This hollow shaft carries and turns the tong head of a forging manipulator. Distances run back from the face that the head bolts to.

- Head: 860 mm flange, 24 M24 bolts on a 790 mm circle.
- Bearings: 360 × 480 × 90, front face at 150; 300 × 420 × 90, rear face at 900. A 400 mm seal runs at 127 to 147.
- Behind the rear bearing: a 45 mm spacer, then a gear that fits 20 mm over the shaft's end. Twelve M20 bolts on a 245 mm circle and two 16 mm dowels on 220 mm hold it.
- Inside: a clamp cylinder, 245 mm across and 550 long, with a 70 mm tail to the rear. Eight M16 bolts on 380 mm hold it to the front face.
- Twelve bearing-cover bolts on 530 mm are reached from the front.
- Load: 320 kN m of bending at the front bearing, reversing at each turn; 35 kN m of torque.
- Six a year.

Bending that reverses at every turn rules out a weld beside the flange, so shaft and flange are one piece. Sand casting would bring the wide flange and the stepped bore near to size, but cast steel is too weak for the shoulder at the front bearing. So the piece is forged, though much has to be cut away round the flange and from the bore. The 42CrMo4 is quenched and tempered.

The bore is 260 mm round the cylinder and narrows to 170 mm at the tail, where the wall must hold the M20 threads. The outside is 400 mm under the seal, then 360 and 300 mm at the bearings. The weakest plain section lies just behind the front bearing, 350 mm outside and 260 inside: 287 kN m / 2.93 million mm³ = 98 MPa.

The highest stress is at the shoulder in front of that bearing. A plain 1.5 mm fillet there would raise 320 kN m / 3.33 million mm³ = 96 MPa about 3.8 times, to 365 MPa; in reversing bending this steel stands about 250 MPa at this size when forged, and about 200 MPa when cast. So the shoulder's face has an undercut 8 mm deep, from 360 to 381 mm across, with an 8 mm radius at the seat and 2 mm at the rim. That lowers the factor to about 2.25 and the stress to 216 MPa, and leaves the face from 381 to 396 mm for the bearing. That is still too much for a casting. The forging's margin holds only in sound metal, so it is tested there for flaws and cracks.

The flange is 100 mm thick and meets the collar in a 16 mm fillet. Twelve 42 mm holes let a socket reach the cover's bolts. The seats are ground in one holding so that they run true to each other. The dowel holes are reamed together with the gear.

The part in build123d (millimetres):

```python
"""Peel shaft, along Z. The face that the head bolts to is at z = 250, and the tail points to -Z."""

import math
from build123d import *

PRESS = 0.09  # bearing rings, on the diameter
DOWEL_PRESS = 0.03
LEAD_IN = 1
PITCH = {6: 1, 8: 1.25, 10: 1.5, 12: 1.75, 16: 2, 20: 2.5, 24: 3}  # ISO 261 coarse
COVER_PCD = 530
COVER_BOLTS = 12
FRONT_BEARING, REAR_BEARING, BEARING_W = (360, 480), (300, 420), 90  # 23972 and 23960, greased
FRONT_BEARING_X, REAR_BEARING_X = 100, -650  # their outer faces
FRONT_SEAL = (400, 440, 20)
UNDERCUT_D, UNDERCUT_R, UNDERCUT_RIM_R = 381, 8, 2  # in the face of the front bearing's shoulder, against fatigue; as deep as its radius at the seat
FLANGE_X, FLANGE_D, FLANGE_T, FLANGE_FILLET, FLANGE_PCD, FLANGE_BOLTS = 250, 860, 100, 16, 790, 24
SOCKET_WAY_D = 42  # through the flange, to the bearing cover's bolts
SHAFT_BORE, TAIL_BORE, BORE_STEP_X, SHAFT_WAIST, SHAFT_RAMP = 260, 170, (-330, -560), (350, 324), 24
SPACER_L = 45
GEAR_RECESS = 20
GEAR_PCD = 245
GEAR_BOLTS = 12
DOWEL_D, DOWEL_L, DOWEL_PCD, DOWEL_ANGLE = 16, 50, 220, 15
GEAR_X = REAR_BEARING_X - SPACER_L
PILOT_PCD = 380
PILOT_BOLTS = 8
HIGH = (Align.CENTER, Align.CENTER, Align.MAX)
SIDES = (-1, 1)


def toward(length, angle, origin=(0, 0)):
    return (origin[0] + length * math.cos(math.radians(angle)), origin[1] + length * math.sin(math.radians(angle)))


def ring_of(pcd, count, start=0):
    return [toward(pcd / 2, start + 360 * k / count) for k in range(count)]


def path(corners, closed=False):
    """Lines through the corners, with an arc at each corner that has a radius."""
    spots = []
    for k, (x, y, *radius) in enumerate(corners):
        corner = Vector(x, y)
        if not radius:
            spots.append((corner,))
            continue
        back, on = ((Vector(*corners[(k + step) % len(corners)][:2]) - corner).normalized() for step in SIDES)
        half = math.radians(back.get_angle(on)) / 2
        reach, depth = radius[0] / math.tan(half), radius[0] / math.sin(half) - radius[0]
        spots.append((corner + back * reach, corner + (back + on).normalized() * depth, corner + on * reach))
    edges = []
    for k, spot in enumerate(spots):
        if len(spot) == 3:
            edges.append(Edge.make_three_point_arc(*spot))
        if closed or k < len(spots) - 1:
            edges.append(Edge.make_line(spot[-1], spots[(k + 1) % len(spots)][0]))
    return edges


def face_of(edges):
    face = Face(Wire(edges))
    return face if face.normal_at().Z > 0 else -face


def outline(corners, mode=Mode.ADD):
    add(face_of(path(corners, closed=True)), mode=mode)


def drilled(places, diameter, depth):
    with Locations(*places):
        Cylinder(diameter / 2, depth, align=HIGH, mode=Mode.SUBTRACT)


def tapped(places, diameter, depth):
    """Blind threads, each drilled three pitches deeper."""
    drilled(places, diameter, depth)
    drilled(places, diameter - PITCH[diameter], depth + 3 * PITCH[diameter])


def on_top(centres, z):
    return [Pos(x, y, z) for x, y in centres]


def beneath(centres, z=0):
    return [Pos(x, y, z) * Rot(180, 0, 0) for x, y in centres]


COVER_HOLES = ring_of(COVER_PCD, COVER_BOLTS, 180 / COVER_BOLTS)
FLANGE_HOLES = ring_of(FLANGE_PCD, FLANGE_BOLTS, 180 / FLANGE_BOLTS)
PILOT_HOLES = ring_of(PILOT_PCD, PILOT_BOLTS, 180 / PILOT_BOLTS)
GEAR_HOLES = ring_of(GEAR_PCD, GEAR_BOLTS)
DOWEL_HOLES = ring_of(DOWEL_PCD, 2, DOWEL_ANGLE)
SHAFT_END_X = GEAR_X - GEAR_RECESS
FLANGE_BACK_X, FRONT_SEAT_X, REAR_SHOULDER_X = FLANGE_X - FLANGE_T, FRONT_BEARING_X - BEARING_W, REAR_BEARING_X + BEARING_W
SHAFT_HOLLOW = [(TAIL_BORE / 2, BORE_STEP_X[1]), (SHAFT_BORE / 2, BORE_STEP_X[0])]


def shaft_outside():
    """(radius, z) from the flange's rim to the tail. A ramp leads the front bearing onto its seat."""
    collar, front, rear, waist = FRONT_SEAL[0] / 2, (FRONT_BEARING[0] + PRESS) / 2, (REAR_BEARING[0] + PRESS) / 2, [d / 2 for d in SHAFT_WAIST]
    return [(FLANGE_D / 2, FLANGE_BACK_X), (collar, FLANGE_BACK_X, FLANGE_FILLET), (collar, FRONT_BEARING_X + 2 * LEAD_IN), (collar - 2 * LEAD_IN, FRONT_BEARING_X), (UNDERCUT_D / 2, FRONT_BEARING_X), (UNDERCUT_D / 2, FRONT_BEARING_X + UNDERCUT_R, UNDERCUT_RIM_R), (front, FRONT_BEARING_X + UNDERCUT_R, UNDERCUT_R), (front, FRONT_SEAT_X),
            (waist[0], FRONT_SEAT_X - SHAFT_RAMP), (waist[1], REAR_SHOULDER_X), (rear, REAR_SHOULDER_X, 1.5), (rear, SHAFT_END_X + LEAD_IN), (rear - LEAD_IN, SHAFT_END_X), (TAIL_BORE / 2, SHAFT_END_X)]


with BuildPart() as shaft:
    with BuildSketch(Plane.XZ):
        outline([(SHAFT_BORE / 2, FLANGE_X), (FLANGE_D / 2, FLANGE_X), *shaft_outside(), *SHAFT_HOLLOW])
    revolve(axis=Axis.Z)
    drilled(on_top(FLANGE_HOLES, FLANGE_X), 24, FLANGE_T)
    drilled(on_top(COVER_HOLES, FLANGE_X), SOCKET_WAY_D, FLANGE_T)
    tapped(on_top(PILOT_HOLES, FLANGE_X), 16, 38)
    tapped(beneath(GEAR_HOLES, SHAFT_END_X), 20, 46)
    drilled(beneath(DOWEL_HOLES, SHAFT_END_X), DOWEL_D - DOWEL_PRESS, DOWEL_L / 2 + 5)

result = shaft.part
```
